A sensor rack stands on a vehicle above a thin plastic cover. Its weight has to pass the cover without crushing it.

- Below, a metal post comes up through a 17.5 hole in the cover and ends flush with the cover's top. Its end face is a ring from 12 to 17 across.
- Above, 20.3 higher, lies the rack's cross strip, 36 wide.
- An M10 bolt runs through everything and clamps with about 20 kN.
- The piece fills the gap between post and strip, and should keep the cover from lifting off.
- Rain and sun.
- Four per vehicle, 100 a year.

The clamping force goes into the post's narrow end ring: 114 mm², so 20,000 / 114 = 175 MPa. That rules out plastic and soft aluminium. 6061-T6, with a yield of about 275 MPa, bears it and needs no paint outdoors.

The length is the gap, 20.3. The bore is 11 for the M10 bolt. The outside is 30: that overlaps the cover's 17.5 hole by 6 all round, so the plastic is held down but the metal carries the load, and it still fits under the 36 strip. It is drilled and faced from bright bar on the lathe, with 0.5 chamfers at the edges so that nothing cuts into the cover.

The model, in CadQuery:

```python
"""Bearer spacer."""

import cadquery as cq

COVER_WALL = 3.7
COVER_Z = 1060
COVER_H = 76
BEARER_Z = 1160


def chamfered(r0, r1, z0, z1, c=0.5):
    """The section of a ring with its edges broken."""
    return [(r0, z0 + c), (r0 + c, z0), (r1 - c, z0), (r1, z0 + c), (r1, z1 - c), (r1 - c, z1), (r0 + c, z1), (r0, z1 - c)]


BEARER_SPACER = chamfered(5.5, 15, 0, BEARER_Z - COVER_Z - COVER_H - COVER_WALL)

result = cq.Workplane("XZ").polyline(BEARER_SPACER).close().revolve(360, (0, 0), (0, 1))
```
